- Pivot for a deck-lift crank on a mower's side wall. It goes in from outside and must come out again for service with hand tools.
- Distances inward from the wall's outer face: wall 0 to 3 mm; square tube 3 to 33 mm, with 2 mm walls; bronze bush 33.5 to 42.5 mm; then a washer 2.5 mm thick.
- Holes in wall and tube are 12.2 mm. The bush has a 12 mm bore, which closes slightly when it is pressed in.
- The stack needs about 0.5 mm of end play.
- The front cranks on the two walls are welded to one tube between them, so they slide as a pair.
- Load on the bush: up to 5.4 kN across the pin, if the lift stalls with the deck caught at one corner.
- Exposed to rain and mud. 2,400 a year.

The bush's middle overhangs the tube's inner wall by 6 mm, so 5.4 kN bends the pin there with 32 N m. On 11.9 mm that is 196 MPa, which cold-drawn 11SMnPb30 carries, and it turns quickly from bar. Zinc plating keeps the rust off.

The shank is 0.1 mm under 12 mm, so that it still runs freely after plating in a bush that has closed a little. A head 22 mm across and 4 mm high bears on the wall outside.

Inside, a 9 mm groove takes an E-clip, which comes off with a screwdriver. The groove starts 45.5 mm from the head: 42.5 mm to the bush's end, 2.5 for the washer and 0.5 of play. It weakens only the tip, beyond the bending. The end runs on for 2.9 mm past the groove and is chamfered to find the holes.

The bush also stands 0.5 mm off the tube, so a crank can slide 0.5 mm each way, 1 mm in all. The groove can't come nearer the head to take that up: when the front pair slides toward one wall, the crank at the other wall moves in against its washer and clip. With the groove at 45 mm, 42.5 + 2.5 mm would leave the pair no play, and it would bind.

The part in OpenSCAD (millimetres):

```openscad
// Pivot pin.

$fn = 96;

WASHER_T = 2.5;
BODY_Y = 300;
PIVOT_D = 12;
CRANK_T = 6;
ARM_Y = 260.5;
PLAY = 0.5;

head_d = 22;
head_h = 4;
grip = BODY_Y - ARM_Y + CRANK_T / 2 + WASHER_T + PLAY;
groove_d = 9;
clip_t = 1.1;

// A headed pin with a groove for an E-clip; the shank points to -z and is 0.1 under size, to run in a pressed bush after plating.
module pin_profile(d, head_d, head_h, grip, groove_d, clip_t) {
    r = d / 2 - 0.05;
    tip = -grip - clip_t - 3;
    polygon([
        [0, tip],
        [r - 0.6, tip],
        [r, tip + 0.6],
        [r, -grip - clip_t - 0.1],
        [groove_d / 2, -grip - clip_t - 0.1],
        [groove_d / 2, -grip],
        [r, -grip],
        [r, 0],
        [head_d / 2, 0],
        [head_d / 2, head_h - 0.8],
        [head_d / 2 - 0.8, head_h],
        [0, head_h]
    ]);
}

rotate_extrude()
    pin_profile(PIVOT_D, head_d, head_h, grip, groove_d, clip_t);
```
